The long top beams of a storage crane have two flanges, 280 mm wide and 10 mm thick, held 250 mm apart by webs that stand in pairs at 120 mm centres. From mid-span the lower flange runs 3,230 mm each way and the upper one 3,380 mm; a cross beam passes under each end from 3,240 mm outward, and its top is 135 mm above the lower flange's upper face. Rope sheaves on side arms load each end with up to 60 kN of shear and about 17 kN m of twist; the shop cuts plate up to 4 m long, and 80 webs are needed a year.

Twist decides this part. The webs and flanges form a closed box of about 120 by 260 mm, so 17 kN m gives 17,000,000 / (2 × 31,200 × 6) = 45 MPa in a 6 mm web. The shear adds 60,000 / (2 × 250 × 6) = 20 MPa. Thicker plate would only add weight at the top of the tower.

The beam is more than 6 m long and the shop cuts 4 m, so each web is a half, 3,380 mm long, butt-welded to its partner at mid-span, where these webs are plain.

The lower part stops with the lower flange at 3,230 mm, 10 mm short of the cross beam. The upper 110 mm runs on with the upper flange and clears the cross beam's top by 5 mm. Laser cutting gives the whole outline from S355 plate, ready for welding.

CAD program (build123d, mm):

```python
"""Head web."""

from build123d import *

LIGHT = 10
HEAD_H = 270
HEAD_HALF = 3380
HEAD_COPE = 3230
FLANGE = LIGHT
HEAD_WEB = 6
TIE_H = 145


def plate(outline, thick, *holes, windows=()):
    """A profile-cut plate about z = 0. holes: (diameter, places); windows: outlines, with rounded corners."""
    with BuildPart() as part:
        with BuildSketch():
            Polygon(*outline, align=None)
            for d, spots in holes:
                with Locations(*spots):
                    Circle(d / 2, mode=Mode.SUBTRACT)
        extrude(amount=thick / 2, both=True)
        for window in windows:
            with BuildSketch() as cut:
                Polygon(*window, align=None)
                fillet(cut.vertices(), 10)
            extrude(amount=thick, both=True, mode=Mode.SUBTRACT)
    return part.part


high, cope = HEAD_H - 2 * FLANGE, TIE_H - FLANGE + 5

result = plate([(0, 0), (HEAD_COPE, 0), (HEAD_COPE, cope), (HEAD_HALF, cope), (HEAD_HALF, high), (0, high)], HEAD_WEB)
```
